- Purpose: the rotating cup of an outrunner motor; it joins the magnet ring to the shaft.
- Datum: shaft axis, with z = 0 at the magnet ring's lower face.
- Magnet ring: 41.3 mm outside, 7.5 mm high.
- Shaft: 3 mm, with a 4.4 mm collar whose top face is at z = 9.4. The shaft carries on upward.
- A rotor driver stands on the bell at z = 10.3 on a ring 12.4 to 20 mm across; inside that ring it is hollow for 11 mm.
- Windings inside reach up to z = 5.7 and out to 16.4 mm from the axis, and need cooling air.
- A fixed shell with a 44.6 mm mouth surrounds the bell.
- Turns at up to 3,000 rpm and passes 0.11 N m from magnets to shaft.
- Must run true: air gap 0.3 mm.
- 400 wanted each year.

Runout decides how this part is made. The shaft bore and the magnet seat are cut in one chucking from aluminium bar; the top is turned next, and the vents are drilled last.

The seat is 41.4 mm, which leaves 0.05 mm all round for adhesive. A 0.3 mm step at z = 7.5 stops the ring. Outside, 43 mm gives a 0.8 mm wall and the same clearance to the fixed shell.

The collar below and the driver above leave 0.9 mm for the web. That is too short a grip on a 3 mm shaft, so a boss, 7 mm across and 6 mm high, rises into the driver's hollow and makes the bore 6.9 mm long. Bored to 2.98 mm, it is a press fit. The torque asks 73 N at the shaft's surface, about 1.1 MPa over 65 mm².

Six 8.5 mm vents lie over the windings. They start 10.75 mm from the axis, outside the driver's foot, which reaches 10 mm.

CAD program (FreeCAD, mm):

```python
"""Bell."""

import math

import FreeCAD as App
import Part
from FreeCAD import Vector

LEAD_IN = 0.3
YOKE_H = 7.5  # the steel ring reaches above the magnets, to carry their flux
BELL_D = 43
BELL_H = 10.3
BELL_WEB = 0.9
BELL_EDGE = 0.8
BELL_SEAT, BELL_BORE, BELL_BOSS_D, BELL_BOSS_H, BELL_PRESS = 41.4, 40.8, 7, 6, 2.98
VENTS, VENT_D, VENT_R = 6, 8.5, 15


def profile(points):
    """A flat outline through corners (u, v)."""
    corners = [Vector(u, 0, v) for u, v in points]
    return Part.Face(Part.makePolygon(corners + corners[:1]))


r, web, top = BELL_D / 2, BELL_H - BELL_WEB, BELL_H + BELL_BOSS_H
bell = profile([(BELL_SEAT / 2, 0), (r, 0), (r, BELL_H - BELL_EDGE), (r - BELL_EDGE, BELL_H), (BELL_BOSS_D / 2, BELL_H),
                (BELL_BOSS_D / 2, top - LEAD_IN), (BELL_BOSS_D / 2 - LEAD_IN, top), (BELL_PRESS / 2, top), (BELL_PRESS / 2, web),
                (BELL_BORE / 2, web), (BELL_BORE / 2, YOKE_H), (BELL_SEAT / 2, YOKE_H)]).revolve(Vector(0, 0, 0), Vector(0, 0, 1), 360)

vents = []
for i in range(VENTS):
    angle = 2 * math.pi * i / VENTS
    vents.append(Part.makeCylinder(VENT_D / 2, top, Vector(VENT_R * math.cos(angle), VENT_R * math.sin(angle), 0)))

result = bell.cut(vents)
Part.show(result)
```
